The long aluminium cover of a linear slide gives a little when somebody rests a hand on it. Four small pads on the carriage should then carry it, so that metal never rubs on metal.

Each pad sits in a round blind hole, 6 mm in diameter and 3 mm deep, in the carriage's flat top. The cover's underside is flat there and lies 1 mm above that top. In normal running the pad must stay 0.2 mm clear of it. When pressed, one pad may carry 50 N while the carriage moves at up to 0.8 m/s. No grease can be counted on. The pad must stay in its hole without anything that could come loose above it. Make 2,400 a year.

Dry sliding on aluminium calls for a plastic with low friction, and acetal also turns cleanly from rod. The pad is a plain disc, turned and parted off.

Its height adds up from the seat: 3 mm in the hole, 1 mm up to the cover, less 0.2 mm of gap, makes 3.8 mm at most, once it is fitted.

It is 6.15 mm across, and the 0.15 mm of squeeze holds it in the 6 mm hole with no screw or glue. That squeeze, 2.5% of the diameter, also thickens the pad by about 0.1 mm, so a pad turned 3.8 mm long would run only about 0.1 mm clear of the cover, not 0.2 mm. It is therefore turned 3.65 mm long. Fitted, it is about 3.75 mm high, so it stands 0.75 mm above the carriage and runs about 0.25 mm clear; the 0.05 mm to spare is for turning. Both rims have a 0.3 mm chamfer: one leads the pad into its hole, the other keeps the sliding edge from scraping. That leaves a face 5.55 mm across, and 50 N on it is about 2 MPa, light for acetal at rest. At 0.8 m/s, though, that makes about 1.7 MPa·m/s, over ten times what dry acetal bears in steady running. A hand's short press is still harmless: at a friction coefficient of 0.3 it makes 0.3 × 50 N × 0.8 m/s = 12 W, nearly all of which goes into the aluminium cover, and a minute of it warms the cover's 350 g by only about 2 °C. So the pad will do for a hand, but nothing may be left pressing on the cover while the carriage runs.

The model, in build123d:

```python
"""Slide pad. Its foot, on the floor of its hole, is z = 0; COVER_FOOT_Z and DECK_ZS are heights above the slide's underside."""

from build123d import *

MOUTH = 0.3
COVER_FOOT_Z = 32
DECK_ZS = (18.5, 31)
DECK_CBORE, DECK_CBORE_DEPTH = 6, 3
SLIDER_GRIP = 0.15
SLIDER_GAP = 0.2
SLIDER_SWELL = 0.15  # the squeeze thickens the pad by about 0.1; the rest is for turning
d = DECK_CBORE + SLIDER_GRIP
bore = 0
length = DECK_CBORE_DEPTH + COVER_FOOT_Z - DECK_ZS[1] - SLIDER_GAP - SLIDER_SWELL
edge = MOUTH

with BuildPart() as part:
    with BuildSketch():
        Circle(d / 2)
    extrude(amount=length)
    if edge:
        chamfer(part.edges().filter_by(GeomType.CIRCLE), edge)
    if bore:
        Hole(bore / 2)

result = part.part
```
